Two cylindrical aluminium pressure housings, up to 80 kg each, lie across the beams of a deep-sea rover, and each needs two supports. A support stands on the top of a 50.8 mm round aluminium tube, with the housing's axis 113.6 mm above that and square to the tube. The housing has a shallow groove at each support, 213 mm across and 88 mm wide, between rims of 215.9 mm; one support stands at the left end of its groove, the other at the right end of its own. A steel strap comes over the top and is drawn down by M8 bolts at 121 mm either side of the axis, which pass through upright 9 mm holes in the tube. Before they are tightened, the strap's ears lie 57 mm above the tube.

The crane can double the weight. The housing's coating must not be scratched, nor should its metal touch the frame's in seawater. Make eight a year.

HDPE suits the last demand: it keeps the housing's metal off the tube, doesn't scratch the coating and takes up hardly any water. Under a bare steel strap, only the coating would insulate, and grit could scratch it. So the strap's designer is asked to line each strap with a strip of HDPE 1 mm thick, 36 mm wide and 340 mm long, which covers the upper half of the groove's round, and to bend the strap's bow 1 mm larger in radius, to 107.5 mm inside, to make room. The strap's ears and bolts stay where they are, so the saddle suits the lined strap. As long as the straps are bare, the demand is missed, so no housing is fitted before they are lined. The weight is no issue. Half of 80 kg, doubled, is 785 N on a seat about 179 mm wide and 38 mm thick, or 0.12 MPa. The flat foot meets the round tube only along a line. Over the same 179 mm that is 4.4 N/mm, which peaks at about 8 MPa with a modulus of 1,000 MPa, a third of the 25 MPa or so at which HDPE yields. The bolts can do more harm: at the usual 20 N m an M8 pulls some 12 kN and would crush the plastic. They are tightened only until the strap's ears lie on the saddle, and need lock nuts.

The block is milled from sheet, 276 mm long and 56 mm high, with an arc of 213 mm diameter cut into its top. The arc wraps the housing by 57° either side of the bottom and leaves 7 mm of plastic under it. The 38 mm thickness fits inside the groove, so one flank bears on a rim; with the second support against the opposite rim of its own groove, the housing can't creep along.

Two 9 mm holes run straight down through the shoulders, 121 mm from the middle, so one pair of bolts clamps strap, saddle and tube together.

The part in FreeCAD (millimetres):

```python
"""Saddle. It stands on the tube's top at y = 0, with y up, x along the tube and z along the housing.

LOW_Z and HOUSING_Z are the heights of the tube's and the housing's axes above the floor.
"""

import FreeCAD as App
import Part
from FreeCAD import Vector

LOW_Z = 655
CHORD_D = 50.8
CHORD_R = CHORD_D / 2
DECK_Z = LOW_Z + CHORD_R
EAR_END = 17
HOUSING_Z = 794
SADDLE_T, SADDLE_HIGH, SADDLE_BOLT = 38, 56, 121
SEAT_D = 213  # across the housing's groove, in which the saddle's arc lies
CLEARANCE = {3: 3.2, 4: 4.5, 5: 5.5, 6: 6.6, 8: 9, 10: 11, 12: 13}

half_length = SADDLE_BOLT + EAR_END
saddle = Part.makeBox(2 * half_length, SADDLE_HIGH, SADDLE_T, Vector(-half_length, 0, -SADDLE_T / 2))
seat = Part.makeCylinder(SEAT_D / 2, SADDLE_T, Vector(0, HOUSING_Z - DECK_Z, -SADDLE_T / 2))
holes = [
    Part.makeCylinder(CLEARANCE[8] / 2, SADDLE_HIGH, Vector(s * SADDLE_BOLT, 0, 0), Vector(0, 1, 0))
    for s in (-1, 1)
]
saddle = saddle.cut([seat] + holes)

result = saddle
Part.show(result)
```
